A prosthetic arm hangs from the closed end of a soft silicone liner, and this part, moulded into that end, gives the liner a firm hold on the socket. Taking the socket's floor as datum, the silicone end is 42 mm across and the wearer's skin begins 8 mm above the floor. An M4 × 10 screw comes up on the centre line through the floor and a washer, 5 mm in all. Arm and bag pull with about 174 N, and the silicone should stay under 0.3 MPa. It is washed daily with the liner and sees sweat; 60 a year.

The pull has to be spread before it reaches the silicone, so I make a flat disc on a short boss. The disc is 34 mm across and 1.5 mm thick, which leaves 4 mm of silicone all round it in the 42 mm end. Six 6 mm holes on a 22 mm circle let the silicone close through the disc and lock it against turning. The bearing area left is about 660 mm², so 174 N gives 0.26 MPa.

The boss is 10 mm across and reaches down to the floor, so the screw clamps metal on the floor and not soft silicone. The part is 5.5 mm high, with M4 right through: the screw enters by 5 mm and stops short of the top, and 2.5 mm of silicone remains under the skin. The disc's edges are chamfered by 0.4 mm so that they don't cut. It is turned from 6061, and the holes are drilled in a jig.

The part in FreeCAD (millimetres):

```python
"""Liner anchor. The socket's floor lies at z = 98, and z points up toward the wearer's skin."""

import math
import FreeCAD as App
import Part
from FreeCAD import Vector

FOOT_LOW = 98
UMBRELLA, UMBRELLA_BOSS, UMBRELLA_HOLES = (34, 1.5), (10, 5.5), (6, 6, 22)


def polar(radius, angle):
    return radius * math.cos(math.radians(angle)), radius * math.sin(math.radians(angle))


def circle_of(diameter, count):
    return [polar(diameter / 2, 360 * k / count) for k in range(count)]


def blind(diameter, depth, place):
    """The cutter for a hole down z from the place."""
    return Part.makeCylinder(diameter / 2, depth, place - Vector(0, 0, depth))


UMBRELLA_TOP = FOOT_LOW + UMBRELLA_BOSS[1]
ANCHOR_KEYS = circle_of(UMBRELLA_HOLES[2], UMBRELLA_HOLES[0])


def anchor_room():
    umbrella = Part.makeCylinder(UMBRELLA[0] / 2, UMBRELLA[1], Vector(0, 0, UMBRELLA_TOP - UMBRELLA[1]))
    rims = [e for e in umbrella.Edges if isinstance(e.Curve, Part.Circle)]
    umbrella = umbrella.makeChamfer(0.4, rims)
    boss = Part.makeCylinder(UMBRELLA_BOSS[0] / 2, UMBRELLA_BOSS[1] - UMBRELLA[1], Vector(0, 0, FOOT_LOW))
    room = umbrella.fuse(boss).removeSplitter()
    return room.cut([blind(UMBRELLA_HOLES[1], UMBRELLA[1], Vector(*p, UMBRELLA_TOP)) for p in ANCHOR_KEYS])


anchor = anchor_room().cut(blind(4, UMBRELLA_BOSS[1], Vector(0, 0, UMBRELLA_TOP)))

result = anchor.removeSplitter()
Part.show(result)
```
